Upright shaft in the gearbox of a small cleaning robot. It joins a worm wheel inside the case to a gear with a belt pulley above the cover.

- Heights from the case's underside, where the shaft may stick out by 0.2 mm at most:
  - lower bearing, 2.2 mm bore: 0 to 3.3 mm
  - worm wheel, 1.96 mm bore: 3.5 to 11.4 mm
  - upper bearing in the cover, 3.2 mm bore: 11.6 to 14.4 mm
  - output gear, 1.96 mm bore: 14.6 to 21.4 mm
- Both wheels must turn with the shaft and keep these heights. The output gear goes on last, after the cover, with the shaft's foot on an anvil.
- 375 rpm, 10 mN·m; about 50 mN·m if the motor stalls.
- Greased plastic bearings. 200,000 a year.

The two wheels sit on either side of the upper bearing, so a thicker middle can stop them both. I give the shaft a 3 mm journal from 11.4 to 14.6 mm. Each wheel is pressed on until it meets a shoulder, which sets its height without clips or gauges.

The journal is 3.2 mm long in a bearing of 2.8 mm, so the shaft has 0.4 mm of end float and cannot bind.

Both ends are 2 mm. At stall the shear is 16 × 50 / (π × 2³) = 32 MPa, which soft steel carries easily.

Cold heading forms the steps from wire with no chips, and at this volume it beats turning. Knurls rolled on afterwards, 2.16 mm over their crests, let the ends grip the plastic bores. They run only from 4 to 11 mm and from 15 to 20.5 mm: the shaft's foot turns in the lower bearing and must stay smooth. The foot is flush with the case's underside, ready for the anvil, and the top ends at 21.2 mm, just inside the output gear. Chamfers of 0.3 mm lead the wheels on.

The model, in FreeCAD:

```python
"""Output shaft, with its foot at z = 0, the case's underside. The case's and cover's heights below count from the floor, 19 mm lower. The knurls are drawn smooth."""

import FreeCAD as App
import Part
from FreeCAD import Vector

PLAY = 0.2  # between mouldings
LEAD_IN = 0.3
SHAFT_D = 2.0
JOURNAL_D = 3.0
WELL_TOP = 19
CASE_TOP = 32
COVER_T = 1.4
COVER_BEARING_FOOT = 30.6
OUTPUT_SHAFT_Z = WELL_TOP
OUTPUT_SHAFT_L = 21.2
OUTPUT_JOURNAL = (COVER_BEARING_FOOT - PLAY, CASE_TOP + COVER_T + PLAY)


def revolved(*profile):
    """Revolves a profile of (radius, height) points about z."""
    points = [Vector(r, 0, z) for r, z in profile]
    face = Part.Face(Part.makePolygon(points + points[:1]))
    return face.revolve(Vector(0, 0, 0), Vector(0, 0, 1), 360)


def shaft_profile(*steps):
    """Half the section of a stepped shaft with chamfered ends, from (diameter, the height at which it ends) of each step."""
    points, start = [], 0
    for d, end in steps:
        points += [(d / 2, start), (d / 2, end)]
        start = end
    first, last = points[0][0], points[-1][0]
    return [(0, 0), (first - LEAD_IN, 0), (first, LEAD_IN), *points[1:-1], (last, start - LEAD_IN), (last - LEAD_IN, start), (0, start)]


def output_shaft_profile():
    """The journal runs in the cover; worm wheel and output gear stop on its shoulders."""
    low, high = (z - OUTPUT_SHAFT_Z for z in OUTPUT_JOURNAL)
    return shaft_profile((SHAFT_D, low), (JOURNAL_D, high), (SHAFT_D, OUTPUT_SHAFT_L))


profile = output_shaft_profile()

result = revolved(*profile)
Part.show(result)
```
